Inside a robot's wrist, this hollow piece brings the drive from a long tube to a mitre gear. A second shaft, 17 mm thick, runs through it at another speed.

Positions from the gear's back face, positive into the gear:
- Gear: 30 mm bore, with an internal involute spline, module 0.8, 25 degrees, 35 teeth, from +14 to +24.5. It must not slip off forwards.
- Main bearing, 30 mm bore: -13 to 0.
- Lip seal on 38 mm: -31 to -24.
- Steady bearing, 35 mm bore: -119 to -112.
- Drive tube: internal involute spline for 35 mm, module 0.8, 25 degrees, 41 teeth, from -159 to -140.
- Inner shaft's bearing, 17 x 26 x 5, at the rear end from -162; its seal, 17 x 23 x 3, from +25 to +28.
- 22 N m at peaks, 4,600 rpm, either direction. Oil at the gear end.
- 300 a year.

The neighbours leave little freedom in diameter, so the work lies in the order of the steps. The shaft is thickest in the middle, at 38 mm, and falls to 35 mm behind and 30 mm in front. Each bearing then goes on from its own end, is pressed onto its seat and meets a shoulder. The spline tips lie 0.1 mm under the surface, so the bearings pass over them.

The bore is 19 mm, which clears the inner shaft by 1 mm all round. Pockets at the ends take its bearing and seal. The hob needs a neck behind each spline. The front one, 26 mm outside and 19 inside, is the weakest section that carries torque, and 22 N m gives only 9 MPa there.

A circlip in a 28.6 mm groove holds the gear. The thin end beyond it carries no torque. 42CrMo4 tube is turned and hobbed, hardened where the seal runs, and ground.

The model, in build123d:

```python
"""A5 gear shaft, along z. The origin is the wrist centre; the gear's back face, from which the brief measures, lies at z = -323, and +z leads into the gear."""

import math
from build123d import *

Z = Vector(0, 0, 1)
CUT = Mode.SUBTRACT
LIGHT_PRESS = 0.015  # inner rings and thin outer rings are this tight


def point(frame, *p):
    return (frame * Pos(Vector(*p))).position


def heading(frame, way):
    return point(frame, way) - frame.position


def polar(radius, degrees):
    return radius * math.cos(math.radians(degrees)), radius * math.sin(math.radians(degrees))


def splined(d, end, length):
    """Half section of a shaft's splined end and of the neck that the hob runs out in; length is negative at an upper end."""
    way, tip, neck = int(math.copysign(1, length)), d / 2 - 0.1, d / 2 - 2
    return [(tip - 1.2, end), (tip, end + 1.2 * way), (tip, end + length), (neck, end + length), (neck, end + length + way * NECK)][::way]


BEARINGS = {
    "6003": (17, 35, 10), "6803": (17, 26, 5), "6006": (30, 55, 13), "61807": (35, 47, 7), "61908": (40, 62, 12), "61910": (50, 72, 12), "61820": (100, 125, 13),
}  # fmt: skip
LIP_SEALS = {"Tube seal": (100, 120, 12), "Quill seal": (38, 52, 7), "Cross shaft seal": (17, 30, 7), "Gear shaft seal": (17, 23, 3), "Pivot seal": (30, 42, 5)}  # bore, outside, width
CIRCLIPS = {30: (28.6, 1.6, 1.5, 5), 40: (37.5, 1.85, 1.75, 6), 50: (47, 2.15, 2, 6.9)}  # DIN 471: groove, its width, thickness, height of the lugs
SPLINE_MODULE, SPLINE_ANGLE = 0.8, 25  # the angle that the hobs have
SPLINE_PLAY = 0.06
NECK = 9
PLUG_SPLINE = 22
MITRE_TOE = 23.5
MITRE_BACK = 48
CROSS_X = {"A5": -275, "A6": -250}  # from the wrist centre
GEAR_SHAFT_D, GEAR_BODY_D, GEAR_SEAT_D, GEAR_SHAFT_BORE = 35, LIP_SEALS["Quill seal"][0], 30, 19
A5_TAIL, A5_STEADY, A5_GEAR, A5_CLIP = -485, -442, CROSS_X["A5"] - MITRE_BACK, CROSS_X["A5"] - MITRE_TOE  # along the A5 gear shaft, from the wrist centre
A5_STEP, A5_TIP, A5_SPLINE = A5_GEAR - BEARINGS["6006"][2], A5_CLIP + 4.5, 15
A5_SEAT_START, A5_SHOULDER, A5_SEAT_END = A5_TAIL + PLUG_SPLINE + NECK, A5_STEADY + BEARINGS["61807"][2], A5_TIP - A5_SPLINE - NECK
A5_GEAR_SHAFT = [
    (13.5, A5_TAIL), *splined(GEAR_SHAFT_D, A5_TAIL, PLUG_SPLINE), (17.4, A5_SEAT_START), (GEAR_SHAFT_D / 2, A5_SEAT_START + 0.5), (GEAR_SHAFT_D / 2, A5_SHOULDER),
    (GEAR_BODY_D / 2 - 0.3, A5_SHOULDER), (GEAR_BODY_D / 2, A5_SHOULDER + 0.3), (GEAR_BODY_D / 2, A5_STEP - 3), (GEAR_BODY_D / 2 - 1, A5_STEP),
    (GEAR_SEAT_D / 2, A5_STEP), (GEAR_SEAT_D / 2, A5_SEAT_END - 0.5), (14.9, A5_SEAT_END), *splined(GEAR_SEAT_D, A5_TIP, -A5_SPLINE), (12, A5_TIP), (11.5, A5_TIP - 1), (11.5, A5_TIP - 4),
    (GEAR_SHAFT_BORE / 2, A5_TIP - 4), (GEAR_SHAFT_BORE / 2, A5_TAIL + 6), (11.5, A5_TAIL + 6), (11.5, A5_TAIL + 5), *(((BEARINGS["6803"][1] - LIGHT_PRESS) / 2, A5_TAIL + z) for z in (5, 0.5)),
]  # fmt: skip


def outline(corners):
    """A sketch through corners (u, v), rounded where a corner has a third number."""
    with BuildSketch() as sketch:
        Polygon(*[c[:2] for c in corners], align=None)
        for u, v, radius in (c for c in corners if len(c) > 2):
            fillet(sketch.vertices().sort_by_distance((u, v, 0))[0], radius)
    return sketch.sketch


def prism(sketch, plane, start, end, mode=Mode.ADD):
    extrude(plane.offset(start) * sketch, amount=end - start, dir=plane.z_dir, mode=mode)


def turned(profile, at=Location(), mode=Mode.ADD):
    """Revolves a half section (radius, z) about the z axis of at."""
    revolve(at * (Plane.XZ * outline(profile)), Axis(at.position, heading(at, Z)), mode=mode)


def band(bore, outer, z0, z1, mode=Mode.ADD):
    turned([(bore / 2, z0), (outer / 2, z0), (outer / 2, z1), (bore / 2, z1)], mode=mode)


def cut_spline(d, z0, z1, inside=False):
    """Cuts the gaps of a shaft's spline, or the bore and spaces of a hub's; a tooth of the shaft points along +x."""
    prism(spline_section(d) if inside else spline_gaps(d), Plane.XY, z0, z1, CUT)


def spline_teeth(d):
    """The number of teeth, and the profile shift that puts their tips 0.1 under the shaft's surface."""
    modules = (d - 0.2) / SPLINE_MODULE - 2
    return round(modules), (modules - round(modules)) / 2


def spline_flank(d, heights, play):
    """Radius and half the angle of a spline's tooth, at heights over the shaft's surface."""
    (teeth, shift), pressure = spline_teeth(d), math.radians(SPLINE_ANGLE)
    half = (math.pi / 2 + 2 * shift * math.tan(pressure) - play / SPLINE_MODULE) / teeth + math.tan(pressure) - pressure
    there = [math.acos(min(teeth * SPLINE_MODULE * math.cos(pressure) / (d + 2 * h), 1)) for h in heights]
    return [(d / 2 + h, math.degrees(half - math.tan(a) + a)) for h, a in zip(heights, there)]


def arc_tooth(flank):
    with BuildSketch() as tooth:
        with BuildLine():
            sides = [ThreePointArc(*[polar(r, side * a) for r, a in flank]) for side in (-1, 1)]
            for end in (0, 1):
                Line(sides[0] @ end, sides[1] @ end)
        make_face()
    return tooth.sketch


def spline_gaps(d):
    teeth, _ = spline_teeth(d)
    gap = arc_tooth([(r, 180 / teeth - a) for r, a in spline_flank(d, (-1.9, -0.9, 0.05), SPLINE_PLAY)])
    with BuildSketch() as gaps:
        with PolarLocations(0, teeth, 180 / teeth):
            add(gap)
    return gaps.sketch


def spline_section(d):
    space = arc_tooth(spline_flank(d, (-1.1, -0.5, 0.05), 0))
    with BuildSketch() as section:
        Circle(d / 2 - 1)
        with PolarLocations(0, spline_teeth(d)[0]):
            add(space)
    return section.sketch


def clip_groove(d, z):
    """Floor, mouth and ends of a circlip's groove that begins at z."""
    return CIRCLIPS[d][0], d, z, z + CIRCLIPS[d][1]


with BuildPart() as shaft:
    turned(A5_GEAR_SHAFT)
    band(*clip_groove(GEAR_SEAT_D, A5_CLIP), CUT)
    cut_spline(GEAR_SHAFT_D, A5_TAIL, A5_TAIL + PLUG_SPLINE)
    cut_spline(GEAR_SEAT_D, A5_TIP - A5_SPLINE, A5_TIP)

result = shaft.part
```
